We need the rear end of a 175 mm square servo motor: it closes the frame, carries the brake and through it the rear bearing, and passes on 42 Nm of brake torque and 1.2 kN of bearing load. Measured from the joint face, the frame offers a 140 mm bore 18.8 mm deep, an O-ring recess at its mouth, M6 threads at x ±32.5, y ±75.5 and a 4 mm dowel at y 78, standing 5 mm proud; the brake, 124 mm across, has its mounting face 41 mm behind the joint, a 56 mm pilot 5.5 mm long and M6 threads on a 112 mm circle at 60, 180 and 300°. Outside the rear wall go a resolver case (M4 on a 64 mm circle at 0, 120 and 240°), an M16 x 1.5 gland with 5 mm of thread at radius 57, -15°, an M4 earth screw at radius 50, -40°, and a cover with four M4 on a 134 mm circle at 45°; 3,000 a year.

The rear bearing's centring depends on this piece, so spigot, brake seat and pilot bore must share one axis. I cast it in A356 in a gravity die, which 3,000 a year pays for, and turn those three faces in one chucking. The spigot is 139.99 mm across and 5 long.

The wall is 6 mm thick under the brake, enough for the gland's 5 mm thread. The cover's threads go 8 mm deep, so four small bosses thicken the casting there. The cavity has 1.2° of draft to release the core.

A plate 14 mm thick reaches out to the four frame screws. Its 11 mm counterbores, 6.5 deep, sink the heads, and the raised crest on top is grooved so that a driver reaches the upper two. The dowel hole is 0.1 mm larger than its pin, because the spigot already centres the housing. Paint covers the outside but spares the machined seats.

The model, in CadQuery:

```python
"""Rear housing.

Z runs rearward along the motor's axis from its flange face, so the joint face is at Z = 150. +Y is up, and angles run from +X toward +Y.
"""

import cadquery as cq
from math import cos, degrees, radians, sin, tan

JOINT_Z = 150
COLLAR_D = 158
LUG_X = 32.5
LUG_Y = 75.5
LUG_W = 20
DIE_DRAFT = 1.2
MOUTH_D = 140
DOWEL_D, DOWEL_L, DOWEL_R = 4, 10, 78
CORE_DRAFT = 2
REAR_Z, REAR_D, REAR_ROUND = 197, 148, 3
PLATE_T, PLATE_TOP, PLATE_ROUND = 14, 87.5, 5  # it stands proud of the frame's lugs
REAR_COLLAR_L, REAR_RAMP = 9, 5
CREST_W, CREST_R, CREST_Z, FLUTE_D = 84, 79, 195, 14
REAR_WALL, REAR_BORE, REAR_SPIGOT_L = 6, 133.5, 5
HEAD_BORE, HEAD_DEPTH = 11, 6.5
COVER_PCD, COVER_BOSS_D = 134, 7  # four M4 for the robot's connector cover
LEAD_R = 57
LEAD_ANGLE = -15
GLAND_THREAD = 16
EARTH_R, EARTH_ANGLE = 50, -40
BRAKE_PILOT_D = 56
BRAKE_D = 124
BRAKE_PCD = 112
CASE_PCD = 64
PITCH = {3: 0.5, 4: 0.7, 5: 0.8, 6: 1, 8: 1.25, 10: 1.5}  # ISO 261, coarse
REGISTER_PLAY = 0.01  # the spigot is this much smaller across than the frame's bore
WALL_Z = REAR_Z - REAR_WALL
BRAKE_ANGLE = LEAD_ANGLE + 15  # the brake's place round the axis, set from the gland's


def polar(r, angle):
    return r * cos(radians(angle)), r * sin(radians(angle))


def circle_of(d, count, first=0):
    return [polar(d / 2, first + 360 * k / count) for k in range(count)]


def four(x, y):
    return [(x, y), (-x, y), (-x, -y), (x, -y)]


LUG_HOLES = four(LUG_X, LUG_Y)
DOWEL_AT = (0, DOWEL_R)
COVER_HOLES = circle_of(COVER_PCD, 4, 45)
GLAND_AT = polar(LEAD_R, LEAD_ANGLE)
EARTH_AT = polar(EARTH_R, EARTH_ANGLE)
BRAKE_HOLES = circle_of(BRAKE_PCD, 3, BRAKE_ANGLE + 60)
CASE_HOLES = circle_of(CASE_PCD, 3)


def section(points):
    """A round piece from half its section, as (radius, z); a third number rounds that corner."""
    sketch = cq.Sketch().polygon([p[:2] for p in points + points[:1]])
    for x, y, radius in (p for p in points if len(p) > 2):
        sketch = sketch.vertices(cq.selectors.NearestToPointSelector((x, y, 0))).fillet(radius).reset()
    return cq.Workplane("XZ").placeSketch(sketch).revolve(360, (0, 0, 0), (0, 1, 0))


def copies(shape, places):
    return cq.Workplane("XY").pushPoints(places).eachpoint(lambda at: shape.moved(at))


def holes(places, d, z, depth):
    """Holes from the face at z; a negative depth runs toward the front."""
    return cq.Workplane("XY", origin=(0, 0, z)).pushPoints(places).circle(d / 2).extrude(depth)


def tapped(places, d, z, depth):
    """Blind threads at their major diameter, with the tap drill running three pitches on toward the front."""
    pitch = PITCH[d]
    r, core, bottom = d / 2, (d - pitch) / 2, z - depth
    end = bottom - 3 * pitch
    hole = section([(0, end - core * tan(radians(20))), (core, end), (core, bottom), (r, bottom), (r, z), (0, z)])
    return copies(hole.val(), places)


def lean(length, angle):
    return length * tan(radians(angle))


def creases(part):
    """The sharp inside edges of a part."""
    solid = part.solids().val()
    found = []
    for edge in solid.Edges():
        middle = edge.positionAt(0.5)
        normals = [face.normalAt(middle).normalized() for face in edge.ancestors(solid, "Face").Faces()]
        if len(normals) == 2 and degrees(normals[0].getAngle(normals[1])) > 8:
            across = (normals[0] - normals[1]).normalized()
            if solid.isInside(middle + across * 0.05):
                found.append(edge)
    return found


def rear_body():
    """The rear housing's outside behind the joint."""
    r, collar = REAR_D / 2, COLLAR_D / 2
    step = JOINT_Z + REAR_COLLAR_L

    crest_x, crest_r = (CREST_W + 1) / 2, CREST_R + 0.5
    crest_y = (crest_r**2 - crest_x**2) ** 0.5
    flute = cq.Solid.makeCone(FLUTE_D / 2 - 0.5, FLUTE_D / 2 + 0.7, CREST_Z - JOINT_Z + 1, cq.Vector(0, 0, JOINT_Z))
    crest = (
        cq.Workplane("XY", origin=(0, 0, JOINT_Z + 5))
        .moveTo(-crest_x, 50)
        .lineTo(crest_x, 50)
        .lineTo(crest_x, crest_y)
        .threePointArc((0, crest_r), (-crest_x, crest_y))
        .close()
        .extrude(CREST_Z - JOINT_Z - 5, taper=DIE_DRAFT)
        .faces(">Z").edges(">Y").fillet(2)
        .cut(copies(flute, [(-LUG_X, LUG_Y), (LUG_X, LUG_Y)]))
    )

    plate = (
        cq.Workplane("XY", origin=(0, 0, JOINT_Z))
        .placeSketch(cq.Sketch().rect(2 * LUG_X + LUG_W + 2, 2 * PLATE_TOP).vertices().fillet(PLATE_ROUND).reset())
        .extrude(PLATE_T, taper=CORE_DRAFT)
        .faces(">Z").edges().fillet(1.5)
    )
    barrel = section([
        (0, JOINT_Z),
        (collar, JOINT_Z),
        (collar - lean(REAR_COLLAR_L, CORE_DRAFT), step, 2),
        (r, step + REAR_RAMP, 6),
        (r - lean(REAR_Z - step - REAR_RAMP, DIE_DRAFT), REAR_Z, REAR_ROUND),
        (0, REAR_Z),
    ])
    body = plate.union(barrel).union(crest)

    def rounded(edge):
        middle = edge.positionAt(0.5)
        return middle.y < 0 or middle.y > CREST_R or JOINT_Z + PLATE_T + 5 < middle.z < REAR_Z

    return body.newObject([edge for edge in creases(body) if rounded(edge)]).fillet(1.5)


def rear_hollow():
    """The room that the die's core leaves for the brake."""
    front, floor = JOINT_Z - REAR_SPIGOT_L, WALL_Z - 1.5
    wall = REAR_BORE / 2
    boss = cq.Solid.makeCone(COVER_BOSS_D / 2 - 0.3, COVER_BOSS_D / 2 + 0.5, floor - JOINT_Z - 9, cq.Vector(0, 0, JOINT_Z + 10))
    hollow = section([(0, front), (wall, front), (wall - lean(floor - front, DIE_DRAFT), floor, 2), (0, floor)])
    return hollow.cut(copies(boss, COVER_HOLES))


def rear_spigot():
    return (
        cq.Workplane("XY", origin=(0, 0, JOINT_Z - REAR_SPIGOT_L))
        .circle((MOUTH_D - REGISTER_PLAY) / 2)
        .extrude(REAR_SPIGOT_L)
        .faces("<Z").edges().chamfer(0.8)
    )


def rear_bore():
    """The brake's seat and the bore for its pilot."""
    pad, seat = BRAKE_D / 2 + 0.6, BRAKE_PILOT_D / 2
    return section([
        (0, WALL_Z - 2),
        (pad, WALL_Z - 2),
        (pad, WALL_Z),
        (seat + 0.5, WALL_Z),
        (seat, WALL_Z + 0.5),
        (seat, REAR_Z),
        (0, REAR_Z),
    ])


def dowel_hole():
    """The dowel's hole, with the drill's cone."""
    r, end = (DOWEL_D + 0.1) / 2, JOINT_Z + DOWEL_L / 2 + 1
    hole = section([(0, JOINT_Z), (r, JOINT_Z), (r, end), (0, end + r * tan(radians(20)))])
    return hole.translate((*DOWEL_AT, 0))


housing = (
    rear_body()
    .union(rear_spigot())
    .cut(rear_hollow())
    .cut(rear_bore())
    .cut(holes(LUG_HOLES, 6.6, JOINT_Z, PLATE_T))
    .cut(holes(LUG_HOLES, HEAD_BORE, JOINT_Z + PLATE_T - HEAD_DEPTH, HEAD_DEPTH + 3))
    .cut(dowel_hole())
    .cut(holes(BRAKE_HOLES, 6.6, REAR_Z, -REAR_WALL))
    .cut(holes(CASE_HOLES + [EARTH_AT], 4, REAR_Z, -REAR_WALL))
    .cut(holes([GLAND_AT], GLAND_THREAD, REAR_Z, -REAR_WALL - 4))
    .cut(tapped(COVER_HOLES, 4, REAR_Z, 8))
)

result = housing
```
